Design the leg of a small walking robot; the same piece serves all six places, so 120,000 a year. Measure x down the leg from its upper pivot and z outward from the robot.

Two links carry it from the inner side, at x = 0 and x = 14. Each ends in a 3 mm cross bar between rails 7.2 mm apart. The rails are 12 mm wide overall and end in a 2.2 mm radius round the bar. While walking, the links stand at 30 to 100 degrees to the leg.

At the lower end sits a soft toe that reaches from x = 31.4 to 44.2 and from z = -6.3 to 2.7. It is about 10 mm wide and has a 2.7 mm hole right through it along z at x = 35.5. It goes in from the inner side.

Pressing the foot with 10 N pushes the upper bar outward with up to 12 N and pulls the lower one inward with up to 19 N. The leg must go on and come off by hand.

A hollow shell, open toward the robot, gives the links room to swing and hides their ends. It is moulded in ABS with 1.9 mm walls, about 50 mm long and 20 mm wide.

Two clips inside take the bars. Their bores are 3.2 mm and their mouths, which face inward, 2.0 mm, so a bar has to force the jaws open. The lower bar pulls toward its mouth, so two gussets, 0.9 mm thick, stiffen each jaw. Whether they hold 19 N has to be tested. A rib behind each clip stands 0.1 mm from the link's rounded ends and takes their outward push.

Over each clip the shell has a window of about 4 x 8 mm. Blades of the tool pass through it and shape the clip, so no slide is needed. A 3 mm peg at x = 35.5 stretches the toe's hole and holds it. The shell's back also has a groove and a sunk strip, 0.9 mm deep.

The part in FreeCAD (millimetres):

```python
"""Leg."""

import math
import FreeCAD as App
import Part
from FreeCAD import Vector

DRAFT, NOTCH_DRAFT = 0.6, 3  # degrees: the least, and where the mould's halves shut on each other
PLAY = 0.2
BAR_D = 3.0
CLIP_W = 6.8
LEG_MOUTH = 2.0
LINK_H = 4.4
KNEE = 14  # between its two pivots
LEG_WALL, LEG_RECESS, LEG_EDGE, LEG_BACK, LEG_PARTING = 1.9, 0.9, 0.8, -7, -3
LEG_CROWN = [(-7.4, -3), (-6.2, 3.4), (-2.4, 8.8), (4.4, 11.7), (15, 12), (26, 9.8), (34, 6.6), (40.2, 2.4), (42.8, -3)]
LEG_FLANK = [(-4.2, -3), (-3.2, 2), (0, 6.7), (5.8, 9.4), (15, 10), (26, 8), (33.6, 5.3), (39.6, 1.6), (42.2, -3)]
LEG_WIDTHS = [(-10, 10), (2, 10.3), (14, 10), (26, 8.7), (35, 7.5), (45, 6.1)]  # x, half width
LEG_GROOVE, LEG_TONGUE, TOE_PEG = 26, 39.4, 35.5
LEG_RUN_OUT = [(-6, 5.6), (0, 8.9)]  # the sunk strip fades into the crown above the upper window


def oblong(x0, x1, y0, y1):
    return [(x0, y0), (x1, y0), (x1, y1), (x0, y1)]


def both_sides(points):
    """An outline that is symmetric about x, from its upper half."""
    return points + [(x, -y) for x, y in reversed(points) if y]


def outline(points, z, grow=0):
    """A closed wire at height z; the points run anticlockwise, and each side moves out by grow."""
    corners = [Vector(x, y, z) for x, y in points]
    moved = []
    for before, corner, after in zip(corners[-1:] + corners[:-1], corners, corners[1:] + corners[:1]):
        n = (corner - before).normalize().cross(Vector(0, 0, 1))
        m = (after - corner).normalize().cross(Vector(0, 0, 1))
        moved.append(corner + (n + m) * (grow / (1 + n.dot(m))))
    return Part.makePolygon(moved + moved[:1])


def prism(points, start, end, angle):
    """The outline at height start, drawn to end; it narrows by angle, or widens if that is negative."""
    grow = -abs(end - start) * math.tan(math.radians(angle))
    return Part.makeLoft([outline(points, start), outline(points, end, grow)], True, True)


def across(points, half):
    """An outline in x and z, drawn along y to both sides."""
    corners = [Vector(x, -half, z) for x, z in points]
    return Part.Face(Part.makePolygon(corners + corners[:1])).extrude(Vector(0, 2 * half, 0))


def clip_mouth(width, length=3):
    """The way into a snap clip, along x from its bar, with a lead-in."""
    return both_sides([(0, width / 2), (1.5, width / 2), (length, width / 2 + 0.5 * (length - 1.5))])


def spline(points, start, end, knots):
    """The cubic spline that passes the points at the knots, with the derivatives start and end."""
    spans = [0.0] + [b - a for a, b in zip(knots, knots[1:])] + [0.0]
    poles = [points[0], points[0] + start * (spans[1] / 3), *points[1:-1], points[-1] - end * (spans[-2] / 3), points[-1]]
    # solve the tridiagonal equations for the inner poles
    ratios = [0.0]
    for j in range(1, len(points) - 1):
        p, q, r, s = spans[j - 1:j + 3]
        a = r * r / ((p + q + r) * (q + r))
        c = q * q / ((q + r + s) * (q + r))
        pivot = 1 - a - c - a * ratios[-1]
        poles[j + 1] = (poles[j + 1] - poles[j] * a) * (1 / pivot)
        ratios.append(c / pivot)
    for j in range(len(points) - 2, 0, -1):
        poles[j + 1] = poles[j + 1] - poles[j + 2] * ratios[j]
    curve = Part.BSplineCurve()
    curve.buildFromPolesMultsKnots(poles, [4] + [1] * (len(knots) - 2) + [4], knots, False, 3)
    return curve.toShape()


def line(start, end):
    return Part.LineSegment(start, end).toShape()


def arc(start, middle, end):
    return Part.Arc(start, middle, end).toShape()


def leg_back(inset):
    """The leg's crowned back, wider than the leg; inset moves it into the wall."""
    sections = []
    for y, t in ((-11, 1.21), (0, 0), (11, 1.21)):
        points = [Vector(a[0] + t * (b[0] - a[0]), y, a[1] + t * (b[1] - a[1])) for a, b in zip(LEG_CROWN, LEG_FLANK)]
        ways = [Vector(0.02, 0, 1), *(q - p for p, q in zip(points, points[2:])), Vector(0.02, 0, -1)]
        points = [p + Vector(w.z, 0, -w.x).normalize() * inset for p, w in zip(points, ways)]
        first, last = points[0], points[-1]
        back = spline(points, ways[0].normalize(), ways[-1].normalize(), [0.0, 6.0, 12.5, 20.0, 31.0, 42.0, 50.5, 58.0, 63.5])
        if inset:
            ends = [first + Vector(-0.2, 0, -8), last + Vector(0.2, 0, -8)]
            sides = [line(ends[0], first), line(last, ends[1])]
        else:
            ends = [Vector(first.x + 3.2, y, LEG_BACK), Vector(last.x - 6, y, LEG_BACK)]
            sides = [arc(ends[0], first + Vector(0.8, 0, -2.6), first), arc(last, last + Vector(-2, 0, -2.8), ends[1])]
        sections.append(Part.Wire([sides[0], back, sides[1], line(ends[1], ends[0])]))
    return Part.makeLoft(sections, True, False, False, 8)


def leg_flanks(inset):
    """The room between the leg's two gently barrelled sides."""
    widest, fall = (-14, 0.0014) if inset > 1 else (LEG_PARTING, 0.0042)
    sections = []
    for x, half in LEG_WIDTHS:
        right, left = [[Vector(x, way * (half - inset + 0.2 * (inset > 1) - fall * (z - widest) ** 2), z) for z in (-12, 2, 15)] for way in (-1, 1)]
        sections.append(Part.Wire([arc(*right), line(right[2], left[2]), arc(*left), line(left[0], right[0])]))
    return Part.makeLoft(sections, True, False, False, 8)


def leg_body(inset):
    return leg_back(inset).common(leg_flanks(inset))


def leg_notches():
    """The openings at the leg's ends: for the upper link, and for the toe."""
    inner = lambda half: half - LEG_WALL - 0.25
    top = prism(oblong(-12, -1, -inner(10), inner(10)), -12, 0.9, 1)
    start, end = 9, LEG_BACK - 0.3
    tip = prism(both_sides([(LEG_TONGUE - 5.5, inner(6.9)), (45, inner(5.45))])[::-1], start, end, -NOTCH_DRAFT)
    r = 13.4 / 2
    tongue = Part.makeCone(r - (start - end) * math.tan(math.radians(NOTCH_DRAFT)), r, start - end, Vector(LEG_TONGUE - 6.4, 0, end))
    return [top, tip.cut(tongue)]


def leg_window(x, foot):
    """The opening over a clip."""
    window = prism(oblong(x - (BAR_D + PLAY) / 2, x + (BAR_D + PLAY) / 2, -CLIP_W / 2 - 0.1, CLIP_W / 2 + 0.1), -2, 15, -2.2)
    return window.common(Part.makeBox(39, 18, 15 - foot, Vector(-9, -9, foot)))


parts = []
for x in (0, KNEE):
    parts.append(prism(oblong(x - 0.6, x + 0.6, -11, 11), LINK_H / 2 + 0.1, 14, -DRAFT))  # the link's ends bear on this rib
    parts.append(prism(oblong(x - 2.8, x + 2.8, -CLIP_W / 2, CLIP_W / 2), -2.6, 14, -DRAFT))
    gusset = across([(x - 2.6, -2.4), (x + 2.6, -2.4), (x + 7.4, 14), (x - 7.4, 14)], CLIP_W)  # stiffens the jaws
    for y in (-2.2, 2.2):
        parts.append(gusset.common(prism(oblong(x - 9, x + 9, y - 0.45, y + 0.45), -2.6, 14, -DRAFT)))
parts.append(Part.makeCone(1.5, 1.5 + 12.5 * math.tan(math.radians(DRAFT)), 12.5, Vector(TOE_PEG, 0, -4.5)))
inside = parts[0].multiFuse(parts[1:]).removeSplitter().common(leg_body(LEG_WALL - 0.5))

groove = across([(LEG_GROOVE + way * w, z) for way in (-1, 1) for w, z in [(0.85, -8), (0.75, LEG_PARTING), (1.2, 14)][::-way]], 12)
strip = across([*LEG_RUN_OUT, (0, 6), (KNEE, 6), (KNEE, 15), (LEG_RUN_OUT[0][0], 15)], CLIP_W / 2 + 0.4)  # the sunk strip between the windows
groove = groove.fuse(strip).cut(leg_body(LEG_RECESS))

leg = leg_body(0)
faces = sorted(leg.Faces, key=lambda f: f.CenterOfMass.y)
flanks = [faces[0], faces[-1]]
leg = leg.makeFillet(LEG_EDGE, [e for flank in flanks for e in flank.Edges if e.CenterOfMass.z > LEG_BACK + 0.5])
leg = leg.cut(groove)
leg = leg.cut(leg_body(LEG_WALL))
for notch in leg_notches():
    leg = leg.cut(notch)
leg = leg.fuse(inside)
for x in (0, KNEE):
    leg = leg.cut(leg_window(x, 0))
    leg = leg.cut(Part.makeCylinder((BAR_D + PLAY) / 2, CLIP_W + 0.6, Vector(x, -CLIP_W / 2 - 0.3, 0), Vector(0, 1, 0)))
    leg = leg.cut(across([(x + side, -along) for along, side in clip_mouth(LEG_MOUTH)], CLIP_W))

result = leg
Part.show(result)
```
